Fingers must not reach a 280 V board through the open mouth of a bogie's housing. Test finger: 12 mm. Datum is the bogie's post axis on the housing's floor; x is negative toward the mouth, which ends at x -66.

- Floor: M3 threads at (-62, ±44), also the earth path.
- Side walls: y ±50. Board: underside 40.4 up.
- The barrier's wall belongs at x -55, behind the signal plugs.
- On the floor a cable bridge, 44 wide, swings ±20° about a pin at (-58, 0), 8.4 high. A 3 mm stud on the bridge, at (-62, -15) when it lies straight, reaches 9.9 up in the rail, where the bridge hangs on the pin's flange. An earth screw at (-60, 33) has a 9 mm washer.
- A power plug up to 20 wide enters at y 7.5, above height 25. Its cable is tied at x -74.5, 28.5 up: at y -9.5 on one bogie, at y 24.5 on the other. Allow a 20 N tug.

Clean room; 800 a year, all alike.

A guard this close to 280 V should itself be earthed, so it is metal: 1.5 mm stainless 304, laser-cut and bent, with its two screws as the earth path.

The wall is 99 mm wide and 34 mm high. That leaves 0.5 mm at each side and 6.4 mm under the board, too little for a 12 mm finger. The arch over the cable bridge is 77 mm wide, to clear the earth screw, and 11 mm high. It passes the 8.4 mm pin and stops the finger. At full swing the bridge's 9.9 mm stud comes under the wall too. A 10 mm arch would leave it only 0.1 mm, which bent sheet can't hold; 11 mm leaves 1.1 mm.

Where the power plug enters, the wall is cut open and a 20 mm tongue bends out beneath it. The plug itself fills most of that opening. With the plug drawn, the opening is 23 mm wide and 15.9 mm high, and a finger gets through to the board. So the plug may be drawn only with the supply off and the board discharged, and a warning label at the mouth must say so. Across the tongue's end lies a 46 mm bar with tie notches 17 mm to each side, so one part suits both bogies.

One 11 mm foot, taking a 20 N tug 28.5 mm up, would see 570 N·mm / 4.1 mm³ = 139 MPa, below yield.

The part in OpenSCAD (millimetres):

```openscad
// Mouth barrier. Stands on the housing's floor, astride the cable bridge. The power plug passes over the tongue; origin on the post's axis

$fn = 96;
eps = 0.01;

CLEAR_3 = 3.4;
TIE_NOTCH = [3, 5];
HOUSING_X = 1;
HOUSING_L = 134;
HOUSING_HALF_W = 50;
BARRIER_HALF_W = HOUSING_HALF_W - 0.5;
BRIDGE_PLUG_Y = 7.5;
BARRIER_X = -55;
BARRIER_T = 1.5;
BARRIER_H = 34;
BARRIER_ARCH = [77, 11];
BARRIER_HOLE = [-62, 44];
TONGUE_X = -74.5;
TONGUE_W = 20;
TONGUE_H = 24.5;
TONGUE_BAR = [10, 46];  // the power plug's cable is tied to the bar across its end
TONGUE_TIE = 17;

t = BARRIER_T;
span = BARRIER_ARCH[0];
rise = BARRIER_ARCH[1];
root = TONGUE_H - 3 * t;
front = BARRIER_X + t / 2;

// A rectangle from the origin, with its corner there rounded.
module rounded_corner(size, r) {
    hull() {
        translate([r, r]) circle(r);
        translate([r, 0]) square([size[0] - r, size[1]]);
        translate([0, r]) square([size[0], size[1] - r]);
    }
}

// The section of sheet t thick, bent square with inner radius r; its outer corner is at the origin.
module strip(size, t, r) {
    difference() {
        rounded_corner(size, r + t);
        translate([t, t]) rounded_corner(size, r);
    }
}

module rounded_rectangle(size, r) {
    offset(r = r) square([size[0] - 2 * r, size[1] - 2 * r], center = true);
}

module barrier() {
    difference() {
        translate([front, 0, 0])
            rotate([90, 0, 0])
                linear_extrude(2 * BARRIER_HALF_W, center = true)
                    mirror([1, 0])
                        strip([front - (HOUSING_X - HOUSING_L / 2), BARRIER_H], t, t);

        // arch over the cable bridge
        translate([-HOUSING_L, -span / 2, -eps])
            cube([2 * HOUSING_L, span, rise + eps]);

        // opening for the plug
        translate([BARRIER_X - t / 2 - eps, BRIDGE_PLUG_Y - TONGUE_W / 2 - t, root])
            cube([t + 2 * eps, TONGUE_W + 2 * t, BARRIER_H]);

        // screw holes in the foot
        for (y = [-BARRIER_HOLE[1], BARRIER_HOLE[1]])
            translate([BARRIER_HOLE[0], y, -eps])
                cylinder(d = CLEAR_3, h = t + 2 * eps);
    }
}

module tongue() {
    translate([front, BRIDGE_PLUG_Y, TONGUE_H])
        rotate([90, 0, 0])
            linear_extrude(TONGUE_W, center = true)
                rotate(180)
                    strip([front - TONGUE_X, TONGUE_H - root + eps], t, t);

    // bar with notches for the cable ties
    translate([TONGUE_X, BRIDGE_PLUG_Y, TONGUE_H - t])
        linear_extrude(t)
            difference() {
                rounded_rectangle(TONGUE_BAR, 2);
                for (x = [-1, 1] * TONGUE_BAR[0] / 2, y = [-1, 1] * TONGUE_TIE)
                    translate([x, y]) rounded_rectangle(TIE_NOTCH, 1);
            }
}

union() {
    barrier();
    tongue();
}
```
